- Links a gripper's piston to two levers; 1.37 kN push, 1.23 kN pull, 15 mm stroke.
- Datum: axis of the 8 mm cross pin that both levers share; z toward the piston (mm).
- Piston: 16 dia seat, from z 58 to 62; an M8 screw comes through it and reaches 11 into the rod.
- Guide: bronze bush of 16 bore with an O-ring behind it. The bush's holder comes to z 21 when the piston is back.
- Levers: pivots 22 to each side, swinging 18.8° each way. Their forks lap on the pin, 10 thick together and 18 wide.
- Lever hubs, 18 dia, stand above and below the forks.
- One jaw blocked alone adds about 0.47 kN sideways.
- Greased at the levers, air at the piston. 400 a year.

Seal and bush need a hard, smooth surface, and the fork end needs strength. C45 steel gives both: turned, milled at the fork end, ground to 15.95 mm and hard-chromed to running size. A 0.3 mm deep relief behind the clevis lets the grinding wheel run out.

The clevis is 24 mm in diameter and made in one piece with the rod, so no thread there can work loose. It ends at z 19, 2 mm short of the bush's holder.

Its slot is 10.6 mm wide for the two lapped forks. It runs 15 mm behind the pin, because with the piston forward a lever's flank rises to about 13.6 mm there. Flats 20 mm apart leave cheeks of 4.7 mm. They seat the pin's head and clip, and hold the rod while the piston screw is tightened.

The M8 thread in the other end is 14 mm deep.

The model, in build123d:

```python
"""Rod."""

import math
from build123d import *

EDGE = 0.4  # lead-in of holes, and broken edges
DRILL_POINT = 118
COARSE = {3: 0.5, 4: 0.7, 5: 0.8, 6: 1, 8: 1.25}  # ISO 261 pitches
TAP_DRILL = {3: 2.5, 4: 3.3, 5: 4.2, 6: 5, 8: 6.8}
STROKE = 15  # of the piston and of each jaw
PIVOT_Y = -36.5
ROD_PIN_Y = PIVOT_Y + STROKE / 2
BORE_L = 48
PLUG_L = 12
PAD_T = 2
PAD_SEAT = 1
PISTON_L = BORE_L - PLUG_L - STROKE - 2 * (PAD_T - PAD_SEAT)
PISTON_Y = BORE_L - (PAD_T - PAD_SEAT) - PISTON_L
ROD_SEAT = 5
PISTON_M = 8
ROD_D, ROD_PLAY = 16, 0.05  # as ground; 16 f7 over its chrome, with 0.016 to 0.052 of play in the bush's 16 H7
ROD_L = PISTON_Y + ROD_SEAT - ROD_PIN_Y
ROD_THREAD, ROD_LEAD = 14, 1
CLEVIS_D, CLEVIS_TIP, CLEVIS_BACK, CLEVIS_ROOT, CLEVIS_FLATS = 24, 9, 19, 15, 20
RELIEF_W, RELIEF = 1.6, 0.3  # run-out for the grinding wheel
ROD_PIN_D = 8
LEVER_T = 10
SLOT_W = LEVER_T + 0.6  # in the clevis
HANGING = (Align.CENTER, Align.CENTER, Align.MAX)


def pilot_depth(m, depth):
    """How deep the tap drill's full diameter goes for a thread of that depth."""
    return depth + 2 * COARSE[m]


def point_of(d):
    return d / 2 / math.tan(math.radians(DRILL_POINT / 2))


def turned(outline):
    """A solid of revolution about Z through points (diameter, z)."""
    with BuildPart(mode=Mode.PRIVATE) as piece:
        with BuildSketch(Plane.XZ) as half:
            Polygon(*[(d / 2, z) for d, z in outline], align=None)
        revolve(half.sketch, axis=Axis.Z)
    return piece.part


def tapped(m, depth):
    """A blind thread below z = 0, with its lead-in and the tap drill's end."""
    core, end = TAP_DRILL[m], pilot_depth(m, depth)
    return turned([(0, 0), (m + EDGE, 0), (m, -EDGE / 2), (m, -depth), (core, -depth), (core, -end), (0, -end - point_of(core))])


def recess(d, depth, lead=EDGE):
    """A flat-bottomed hole from z = 0 down, with a lead-in."""
    return turned([(0, 0), (d + 2 * lead, 0), (d, -lead), (d, -depth), (0, -depth)])


def slot_outline(mouth, floor, low, high, lead=EDGE):
    """A slot's section from its mouth to its floor, between two walls, with a lead-in; anticlockwise."""
    way = math.copysign(1, floor - mouth)
    points = [(mouth, low - lead), (mouth + way * lead, low), (floor, low), (floor, high), (mouth + way * lead, high), (mouth, high + lead)]
    return points[::int(way)]


def bore_at(tool, places, outward):
    """Cuts the tool at each place, its Z pointing out of the face."""
    with Locations(*[Plane(origin=p, z_dir=outward) for p in places]):
        add(tool, mode=Mode.SUBTRACT)


d, neck = ROD_D - ROD_PLAY, ROD_D - 2 * RELIEF
with BuildPart() as rod:
    add(turned([(0, -CLEVIS_TIP), (CLEVIS_D - 2 * ROD_LEAD, -CLEVIS_TIP), (CLEVIS_D, ROD_LEAD - CLEVIS_TIP), (CLEVIS_D, CLEVIS_BACK - EDGE), (CLEVIS_D - 2 * EDGE, CLEVIS_BACK), (neck, CLEVIS_BACK),
                (neck, CLEVIS_BACK + RELIEF_W), (d, CLEVIS_BACK + RELIEF_W), (d, ROD_L - ROD_LEAD), (d - 2 * EDGE, ROD_L), (0, ROD_L)]))
    bore_at(tapped(PISTON_M, ROD_THREAD), [(0, 0, ROD_L)], (0, 0, 1))
    with BuildSketch(Plane.YZ):
        Polygon(*[(y, z) for z, y in slot_outline(-CLEVIS_TIP, CLEVIS_ROOT, -SLOT_W / 2, SLOT_W / 2)[::-1]], align=None)
    extrude(amount=CLEVIS_D, both=True, mode=Mode.SUBTRACT)
    with Locations(*[(0, s * CLEVIS_FLATS, CLEVIS_TIP) for s in (-1, 1)]):
        Box(CLEVIS_D, CLEVIS_FLATS, ROD_L, align=HANGING, mode=Mode.SUBTRACT)
    bore_at(recess(ROD_PIN_D, CLEVIS_FLATS), [(0, CLEVIS_FLATS / 2, 0)], (0, 1, 0))

result = rod.part
```
